Fixed lower anchor for a gas spring that holds up a cabinet's window.

- It stands on the flat side wall of the window bay, which is 1.5 mm steel sheet. The wall's face is the datum.
- The spring's eye has an 8 mm bore and is 9.6 mm wide. Its middle plane is 32 mm from the wall.
- The eye turns on a shoulder screw, with a shoulder of 8 x 10 mm and an M6 thread 11 mm long. The shoulder must seat 27 mm from the wall.
- The spring pushes with 200 N, parallel to the wall, and swings as the window opens.
- The sheet is free for 80 mm all round the axis.
- Indoors, hand-operated several times a day.
- 240 a year: one for each of two springs.

What could fail here is the thin wall. The spring pushes 32 mm away from it, which gives 200 × 0.032 = 6.4 N m. A bare 14 mm stud would put that into the sheet as a pair of forces of 6400 / 14 = 457 N. A flange 70 mm across brings the pair down to 6400 / 70 = 91 N, so the boss has a flange 4 mm thick, welded to the wall.

It is turned from S235 bar, which welds well to the sheet, and is coated with the cabinet.

The 14 mm shank ends 27 mm from the wall, where the screw's shoulder seats. At its root the lever is 28 mm, and 5600 N mm on 265 mm³ is 21 MPa. A 2 mm radius eases that corner.

The M6 thread is 14 mm deep for the screw's 11 mm, so the shoulder seats before the thread runs out. The 5 mm core hole goes right through.

The model, in build123d:

```python
"""Strut boss. Its wide flange spreads the gas spring's moment over the wall."""

import math
from build123d import *

PITCH = {3: 0.5, 4: 0.7, 5: 0.8, 6: 1, 8: 1.25, 10: 1.5, 12: 1.75, 16: 2}
STRUT_IN = 32  # the gas spring's middle, from the wall
BOSS, BOSS_THREAD = (70, 4, 14, STRUT_IN - 5), (6, 14)  # flange, its thickness, shank, length
UP = (0, 0, 1)
RIGHT = (1, 0, 0)
REAR = (0, 1, 0)
CUT = Mode.SUBTRACT


def outline(*points):
    """A face through corners (a, b) or (a, b, radius)."""
    spots, ends, edges = [Vector(p[0], p[1]) for p in points], [], []
    for k, (p, spot) in enumerate(zip(points, spots)):
        back, on = (spots[k - 1] - spot).normalized(), (spots[(k + 1) % len(spots)] - spot).normalized()
        radius, half = p[2] if len(p) > 2 else 0, math.radians(back.get_angle(on)) / 2
        ends.append((spot + back * radius / math.tan(half), spot + on * radius / math.tan(half)))
        if radius:
            edges.append(Edge.make_three_point_arc(ends[k][0], spot + (back + on).normalized() * (radius / math.sin(half) - radius), ends[k][1]))
    edges += [Edge.make_line(a[1], b[0]) for a, b in zip(ends, ends[1:] + ends[:1]) if (a[1] - b[0]).length > 1e-6]
    return Face(Wire.combine(edges)[0])


def rounds(d, axis, start, end, centres=((0, 0),), mode=Mode.ADD):
    """Cylinders along an axis; centres are (y, z) for "x", (x, z) for "y" and (x, y) for "z"."""
    low, way = min(start, end), {"x": RIGHT, "y": REAR, "z": UP}[axis]
    origins = [{"x": (low, a, b), "y": (a, low, b), "z": (a, b, low)}[axis] for a, b in centres]
    add([Solid.make_cylinder(d / 2, abs(end - start), Plane(origin, z_dir=way)) for origin in origins], mode=mode)


def bores(d, axis, start, end, centres=((0, 0),)):
    rounds(d, axis, start, end, centres, CUT)


def turned(*points, mode=Mode.ADD):
    """Revolves corners (diameter, z) or (diameter, z, radius) about z."""
    revolve(outline(*[(p[0] / 2, *p[1:]) for p in points]).moved(Plane.XZ.location), Axis.Z, mode=mode)


(flange, thick, shank, length), (d, deep) = BOSS, BOSS_THREAD
with BuildPart() as boss:
    turned((0, 0), (flange, 0), (flange, thick), (shank, thick, 2), (shank, length), (0, length))
    bores(d - PITCH[d], "z", 0, length)
    bores(d, "z", length - deep, length)

result = boss.part
```
